Please design the upper half of a cable clamp. It serves three places in a portable charging cable, two in the control box and one in the connector's handle, which makes 90,000 a year. The handle drains water but isn't sealed.

The cable has a round polyurethane sheath, 10 mm across. It lies in a plastic cradle of 5 mm radius whose bottom is 4.7 mm below the faces of two screw bosses. These stand 22 mm apart, one on each side of the cable, and take 3.5 mm tapping screws with 6.6 mm heads. When tightened, the clamp should leave the sheath 8.7 mm of height.

Each clamp has to hold a 100 N pull along the cable. Along the cable there is little room: from the bosses' centre line, a rubber boot begins at 5.2 mm on one side and a sleeve at 6 mm on the other.

A 100 N pull along the sheath reaches the two screws as 50 N each, so a bent strip is enough. It may get wet in the handle, hence stainless steel. At 90,000 a year a progressive die pierces and bends it.

The arch has the sheath's own 5 mm radius inside, and its crown is 4.0 mm above the feet. With 4.7 mm of cradle below, that leaves 8.7 mm: the sheath is squeezed by 1.3 mm when the feet reach their bosses, however hard the screws are driven.

The strip is 8 mm wide, which stays clear of the boot by 1.2 mm. It is 1.5 mm thick, and the bends at the feet have the same radius inside, no tighter than the sheet. The 3.8 mm holes leave 2.1 mm of metal to the sides and ends. Each foot is flat from 7.3 mm outward, so the screw head, which starts at 7.7, sits level.

The part in CadQuery (millimetres):

```python
"""Saddle."""

import math

import cadquery as cq

CABLE_D = 10
SADDLE_PITCH = 22
SADDLE_L = 30
SADDLE_W = 8
SADDLE_T = 1.5
SADDLE_SINK, SADDLE_BEND, SADDLE_HOLE = 1, 1.5, 3.8  # the arch sinks into the sheath
SADDLE_FOOT = (CABLE_D + SADDLE_T) / 2 ** 0.5 - SADDLE_SINK - SADDLE_T / 2


def flank(z, arch, bend):
    """Tangent points of one face of the strip, from the foot up to the arch."""
    s = math.sqrt(0.5)
    y = SADDLE_FOOT + (SADDLE_BEND + SADDLE_T / 2) * math.tan(math.pi / 8)
    return (y, z), (y - bend * s, z + bend * (1 - s)), (arch * s, arch * s - SADDLE_SINK)


r, t = CABLE_D / 2, SADDLE_T
(y1, z1), (y2, z2), (y3, z3) = flank(0, r, SADDLE_BEND + t)  # underside
(y4, z4), (y5, z5), (y6, z6) = flank(t, r + t, SADDLE_BEND)  # top

saddle = (
    cq.Workplane("YZ")
    .moveTo(-SADDLE_L / 2, 0)
    .lineTo(-y1, z1)
    .tangentArcPoint((-y2, z2), relative=False)
    .lineTo(-y3, z3)
    .tangentArcPoint((y3, z3), relative=False)
    .lineTo(y2, z2)
    .tangentArcPoint((y1, z1), relative=False)
    .lineTo(SADDLE_L / 2, 0)
    .lineTo(SADDLE_L / 2, t)
    .lineTo(y4, z4)
    .tangentArcPoint((y5, z5), relative=False)
    .lineTo(y6, z6)
    .tangentArcPoint((-y6, z6), relative=False)
    .lineTo(-y5, z5)
    .tangentArcPoint((-y4, z4), relative=False)
    .lineTo(-SADDLE_L / 2, t)
    .close()
    .extrude(SADDLE_W / 2, both=True)
    .edges("|Z")
    .fillet(1)
)
holes = (
    cq.Workplane("XY")
    .pushPoints([(0, s * SADDLE_PITCH / 2) for s in (1, -1)])
    .circle(SADDLE_HOLE / 2)
    .extrude(t)
)

result = saddle.cut(holes)
```
